- One of a pair that hang a camera under the front edge of a robot car's deck. Yearly need: 4,000.
- Datum: the deck's lower front edge, seen from the side, mm.
- Deck: 3 thick, with a slot for each cheek, 3.3 wide and running 6 back from the front edge.
- Camera plate: 3 thick, leaning 20° with its top forward. Its front face passes 3.4 ahead of the datum and 15.1 below it. From that point, tabs 6.5 wide are centred 8 down and 6 up the slope, and reach 3 sideways into the cheek.
- Room: a circuit board 13 above the datum, a battery 41 below it. A deck post stands 1 mm outside the cheek's outer face if the cheek is 3 thick.
- Load: 50 N rearward, 24 below the deck's mid-plane, when the lens hits a wall.

A flat profile can set the camera's angle by its cut edge alone, so the cheek is laser cut from 3 mm acrylic, which also suits the deck's 3.3 slot and leaves the post its 1 mm.

The front edge slopes at 20° and has two notches, 3 deep and 6.8 wide, for the plate's tabs. They open forward, so a blow on the lens seats the plate deeper.

At the rear, a slot 3.3 high and 7.5 deep slides over the deck until it meets the floor of the deck's own slot. The push therefore goes straight into the deck's edge. Glue fills the play and holds the joints against a forward pull.

The weakest section is the web ahead of that slot, about 14 wide: 50 × 24 × 6/(3 × 14²) = 12 MPa. The slot's corners are relieved with 0.6 radii to keep cracks from starting. The cheek ends 3.3 below the circuit board and 11 above the battery.

CAD program (CadQuery, mm):

```python
"""Camera cheek. It hooks over the deck's front edge.

Drawn from the side, with x to the rear and y up from the floor under the robot's middle; the datum, the deck's lower front edge, is at (-50, 104.8).
"""

import math
import cadquery as cq

TYRE_D = 62
PLATE_T = 1.5
PLATE_GAP = 24
AXLE_Z = TYRE_D / 2
UPPER_Z = AXLE_Z + PLATE_GAP / 2
UPPER_TOP = UPPER_Z + PLATE_T
POST_L = 60.3
ACRYLIC_T, ACRYLIC_PLAY = 3, 0.3
RELIEF_R = 0.6  # in the corners of the slots, where acrylic would crack
DECK_Z = UPPER_TOP + POST_L
CHEEK_REAR = -36.5
CHEEK_FOOT = 74.5
CHEEK_TOP = 114.5
CHEEK_LAP = -44
CAMERA_TILT, CAMERA_Y, CAMERA_Z, CAMERA_T = 20, -54.3, 89.4, 1
MOUNT_TABS = (-8, 6)
MOUNT_TAB_W = 6.5

tilt = math.radians(CAMERA_TILT)
face = lambda v: (CAMERA_Y + CAMERA_T * math.cos(tilt) - v * math.sin(tilt), CAMERA_Z + CAMERA_T * math.sin(tilt) + v * math.cos(tilt))
at_height = lambda z: face((z - face(0)[1]) / math.cos(tilt))
foot, knee = at_height(CHEEK_FOOT), at_height(DECK_Z + 1)

outline = [foot, (CHEEK_REAR, CHEEK_FOOT), (CHEEK_REAR, CHEEK_TOP), (knee[0] + 1.5, CHEEK_TOP), knee]
cheek = cq.Workplane("XY").polyline(outline).close().extrude(ACRYLIC_T)
for corner, radius in zip(outline, (1, 4, 2.5, 5, 6)):
    cheek = cheek.edges(cq.selectors.NearestToPointSelector((*corner, ACRYLIC_T / 2))).fillet(radius)

slot_h = ACRYLIC_T + ACRYLIC_PLAY
slot = (
    cq.Workplane("XY")
    .box(20, slot_h, ACRYLIC_T, centered=(False, True, False))
    .translate((CHEEK_LAP, DECK_Z + ACRYLIC_T / 2, 0))
)
reliefs = (
    cq.Workplane("XY", origin=(CHEEK_LAP, DECK_Z + ACRYLIC_T / 2, 0))
    .pushPoints([(0, -slot_h / 2), (0, slot_h / 2)])
    .circle(RELIEF_R)
    .extrude(ACRYLIC_T)
)
cheek = cheek.cut(slot).cut(reliefs)

for v in MOUNT_TABS:
    tab = (
        cq.Workplane("XY")
        .box(2 * ACRYLIC_T, MOUNT_TAB_W + ACRYLIC_PLAY, ACRYLIC_T, centered=(True, True, False))
        .rotate((0, 0, 0), (0, 0, 1), CAMERA_TILT)
        .translate((*face(v), 0))
    )
    cheek = cheek.cut(tab)

result = cheek
```
